A mopping robot wets its cloth through four holes in its floor, and one of these parts sits in each. The hole is 5.5 mm wide in plastic 2.5 mm thick. Above it runs a water channel 8.2 mm wide and 2.5 mm high, which feeds all four holes from one point, the farthest 110 mm away. All four should give about the same amount of water at up to 5 kPa, and none may leak past the part. Nothing may stand out below the floor, since the mop's carrier lies against it. The part goes in from above before the channel is closed, and stays for the robot's life in tap water. At four a robot, 200,000 are needed a year.

Equal shares come from making the nozzle, not the channel, the main resistance. The bore is moulded 1.2 mm wide, but the hole squeezes the plug by 8%, and in soft rubber a small bore shrinks about 3.6 times as much, by 30%. That leaves about 0.84 mm or 0.55 mm², so all four have 2.2 mm². The channel above the nozzle's flange keeps 8.2 x 1.7 = 14 mm², six times as much, so the far hole loses little. The shares do hang on the squeeze: 0.1 mm more or less of it changes a bore's area by about a sixth, so the four plugs and holes must be alike.

Silicone seals by its own squeeze and doesn't age in water. The plug is 6 mm thick in the 5.5 mm hole, so it needs no glue or thread. Its tip tapers by 0.4 mm a side to start it in the hole.

A flange 7.4 mm wide and 0.8 mm thick stops it from above, and the water's pressure pushes that flange onto the floor. The plug reaches 1.6 mm down and so ends 0.9 mm inside the underside. It is a plain round shape, from a mould parted at the flange.

The model, in build123d:

```python
"""Nozzle, drawn as moulded. Its narrow bore shares the water among the four outlets.

z points down, along the hole's axis: the robot's floor has its upper face at z = 82.5 and its underside at z = 85.
"""

from build123d import *

UNDER = 85  # the robot's underside; the ground lies 10 beyond it when the robot drives
SKIN = 2.5
FLOOR = UNDER - SKIN
OUTLET_D = 5.5
NOZZLE_D = 1.2


def outline(points, r=0):
    """A polygon; a third number at a corner is its radius."""
    area = sum(a[0] * b[1] - b[0] * a[1] for a, b in zip(points, [*points[1:], points[0]]))
    with BuildSketch() as s:
        Polygon(*[p[:2] for p in points[::1 if area > 0 else -1]], align=None)
        for p in points:
            if radius := p[2] if len(p) > 2 else r:
                fillet(s.vertices().sort_by_distance((*p[:2], 0))[0], radius)
    return s.sketch


def turned(points, arc=360):
    """A section in r and z, revolved about z."""
    with BuildPart() as p:
        revolve(Plane.XZ * outline(points), Axis.Z, arc)
    return p.part


r = OUTLET_D / 2 + 0.25
with BuildPart() as p:
    add(turned([(NOZZLE_D / 2, FLOOR - 0.8), (3.7, FLOOR - 0.8), (3.7, FLOOR), (r, FLOOR), (r, FLOOR + 1.2), (r - 0.4, FLOOR + 1.6), (NOZZLE_D / 2, FLOOR + 1.6)]))

result = p.part
```
